On each side of a shredding head, this part is the face against which the cutter casing is bolted, and it must hold the casing square to a shaft whose knife runs 0.4 mm from a ring. Measured from the deck's top and the head's centreline, a 6 mm upright plate, 262 mm high, ends behind it between 244 and 250 mm out, and the casing brings a 25 mm wide bar, 212 mm out, with M12 threads at 45 and 195 mm height and a place for a 10 mm dowel at 120 mm. The casing's weight pulls forward on the upper screw with up to 1.5 kN in jolts, screws go in from behind, all of it is welded to a deck that distorts, and 20 are needed a year.

The upright's 6 mm edge is no seat for a bar that stands 32 mm further in. A flat strip across that edge gives one. It is 60 mm wide and 262 mm high, flush with the upright's outer side and top, and welded to upright and deck.

Welding will pull it out of square, so its front is faced only on the finished deck, down to 8 mm. The upper screw pulls 32 mm from the upright: 1.5 kN × 32 mm = 48 N m. Over some 80 mm of strip that is about 56 MPa, small for S355, so the face stays true.

The screw holes are 13.5 mm for M12, which lets the casing be shifted until it is in line with the shaft. Then the 10 mm dowel hole is reamed through both parts, and the casing returns to the same place after a repair.

CAD program (CadQuery, mm):

```python
"""Support strip. Its front is faced square to the shaft after welding.

x runs outward from the strip's middle, which is 220 mm from the head's centreline; y runs up from the deck's top.
"""

import cadquery as cq

BRACKET_T = 8
SUPPORT_OUT = 250
SUPPORT_TOP = 262
STRIP_IN = 190
CASING_BOLT_Y = 212
CASING_BOLT_ZS = (45, 195)
DOWEL = (10, 24)
CASING_DOWEL_Z = 120

STRIP_W = SUPPORT_OUT - STRIP_IN
t = BRACKET_T

y = CASING_BOLT_Y - STRIP_IN - STRIP_W / 2
result = (
    cq.Workplane("XY")
    .rect(STRIP_W, SUPPORT_TOP)
    .extrude(t)
    .translate((0, SUPPORT_TOP / 2, 0))
    .cut(cq.Workplane("XY").pushPoints([(y, z) for z in CASING_BOLT_ZS]).circle(13.5 / 2).extrude(t))
    .cut(cq.Workplane("XY").center(y, CASING_DOWEL_Z).circle(DOWEL[0] / 2).extrude(t))
)
```
